- Needed: a removable closure for the side of a robot's base, which also carries a small circuit board with the backup cell. Service staff change the cell here.
- Datum: the centre of the opening.
- Opening: 48 mm wide and 132 mm high, in a flat vertical pad of 74 x 166 mm.
- The pad has four M3 threads on 60 x 150 mm.
- Board: 40 x 116 mm, with four 3.2 mm holes on 32 x 108 mm. It must lie inside the base, parallel to the opening and 6 mm behind the pad's face, and come out together with the closure.
- Load: the board and one AA-size cell.
- Indoors, IP40, in view on a white machine.
- Quantity: 1,500 a year.

The cell should come into the technician's hand, not stay deep in the base, so the board rides on the closure. Four screws free both.

A flat plate of mild steel, 2 mm thick, carries this small load. It measures 72 × 164 mm with 6 mm corners. That keeps it 1 mm inside the pad's edge and laps the opening by 12 mm at the sides and 16 mm at top and bottom. Four holes of 3.4 mm take the M3 screws.

For the board there are four holes of 4.2 mm on 32 × 108 mm, into which 8 mm standoffs are pressed flush, so that they reach 6 mm behind the plate. No screw heads for the board show outside. The board passes the opening with 4 mm to spare on each side.

Outline and holes are laser cut in one go. The plate is tumbled and painted white; the seats are masked.

The model, in FreeCAD:

```python
"""Battery hatch."""

import FreeCAD as App
import Part
from FreeCAD import Vector

HATCH = (72, 164, 2)
HATCH_HOLES = (60, 150)
BOARD_HOLES = (32, 108)
STANDOFF_D = 4.2
THREAD = {2: (0.4, 2.4, 3.8, 1.5), 2.5: (0.45, 2.9, 4.5, 2), 3: (0.5, 3.4, 5.5, 2.5), 4: (0.7, 4.5, 7, 3), 5: (0.8, 5.5, 8.5, 4),
          6: (1, 6.6, 10, 5), 8: (1.25, 9, 13, 6)}


def corners(span):
    return [Vector(i * span[0] / 2, j * span[1] / 2, 0) for i, j in ((1, 1), (-1, 1), (-1, -1), (1, -1))]


def rod(place, d, z0, z1):
    """A cylinder on a place, from z0 to z1."""
    return Part.makeCylinder(d / 2, z1 - z0, place + Vector(0, 0, z0))


def holes(places, d):
    return [rod(p, d, -20, 20) for p in places]


hatch = Part.makeBox(*HATCH, Vector(-HATCH[0] / 2, -HATCH[1] / 2, 0))
upright = [e for e in hatch.Edges if e.BoundBox.ZLength > HATCH[2] / 2]
hatch = hatch.makeFillet(6, upright)
hatch = hatch.cut(holes(corners(HATCH_HOLES), THREAD[3][1]) + holes(corners(BOARD_HOLES), STANDOFF_D))

result = hatch
Part.show(result)
```
